- A plastic saddle that holds a folded robot arm's elbow needs a firm base on a beam. 2 a year.
- Datum: the beam's top face, below the middle of the saddle; x along the beam.
- Saddle: its underside, 44 × 46 mm, lies at z = 22. It has M4 threads 12 mm deep at (±12, 4). Its edge may be relieved by 2 mm for a driver.
- Beam head: 30 mm thick aluminium, from x = −61 to 70 and y = −79 to 46. It may be tapped M5 where this part needs it.
- Load: up to 250 N down at x = 13.5, when the arm's drive presses on the saddle.
- Dry room, 0 to 40 °C.

The saddle's height leaves 22 mm, so this is one piece milled from 6061 plate. It has a 44 × 46 mm block under the whole saddle and a 6 mm foot round it. An 8 mm radius blends the two.

The foot spreads to 126 × 74 mm, to set three M5 screws wide: at (−48, 19), (62, 19) and (7, −31). The load's line at x = 13.5 falls inside their triangle, so pressing down doesn't lift a corner. The third screw sits close to the block, so a 20 mm scallop is cut down to the foot for its washer and driver.

The saddle is screwed on first, from below. Its M4 heads sink 16 mm into 8 mm bores, which leaves 6 mm under the saddle and lets a 16 mm screw reach 10 mm into its threads. The piece is tumbled and chromated.

The model, in FreeCAD:

```python
"""Cradle base. The low cradle's three-cornered base, flaring up into a block."""

import FreeCAD as App
import Part
from FreeCAD import Vector

M = {4: 4.5, 5: 5.5}  # ISO 273 holes
LOW_BLOCK, LOW_CORNER, LOW_T, LOW_H, LOW_R = (44, 46), 3, 6, 22, 8
LOW_SCREWS = [(-48, 19), (62, 19), (7, -31)]
LOW_OUTLINE = [(-3, -40), (17, -40), (70, 14), (70, 27), (37, 34), (-23, 34), (-56, 27), (-56, 14)]
LOW_SCALLOP, LOW_SINK, LOW_SADDLE_SCREWS = 20, 16, [(-12, 4), (12, 4)]


def outline(corners):
    """A face through these corners; here it is the foot's plan, on XY."""
    points = [Vector(x, y, 0) for x, y in corners]
    return Part.Face(Part.makePolygon(points + points[:1]))


def sink(d, depth, top):
    """A hole that goes down from top."""
    return Part.makeCylinder(d / 2, depth, top - Vector(0, 0, depth))


width, length = LOW_BLOCK
plate = Part.makeBox(4 * width, 4 * length, LOW_T, Vector(-2 * width, -2 * length, 0))
block = Part.makeBox(width, length, LOW_H, Vector(-width / 2, -length / 2, 0))
block = block.makeFillet(LOW_CORNER, [e for e in block.Edges if abs(e.CenterOfMass.z - LOW_H / 2) < 0.01])
base = plate.fuse(block).removeSplitter()

# The flare runs around the foot of the block
foot = [e for e in base.Edges
        if abs(e.CenterOfMass.z - LOW_T) < 0.01
        and abs(e.CenterOfMass.x) < width / 2 + 1
        and abs(e.CenterOfMass.y) < length / 2 + 1]
base = base.makeFillet(LOW_R, foot)
base = base.common(outline(LOW_OUTLINE).extrude(Vector(0, 0, LOW_H)))

base = base.cut(sink(LOW_SCALLOP, LOW_H - LOW_T, Vector(*LOW_SCREWS[2], LOW_H))).removeSplitter()
for x, y in LOW_SCREWS:
    base = base.cut(sink(M[5], LOW_H + 2, Vector(x, y, LOW_H + 1)))

# The saddle's screws go in from below
for x, y in LOW_SADDLE_SCREWS:
    base = base.cut(sink(M[4], LOW_H + 2, Vector(x, y, LOW_H + 1)))
    base = base.cut(sink(8, LOW_SINK + 1, Vector(x, y, LOW_SINK)))

result = base.removeSplitter()
Part.show(result)
```
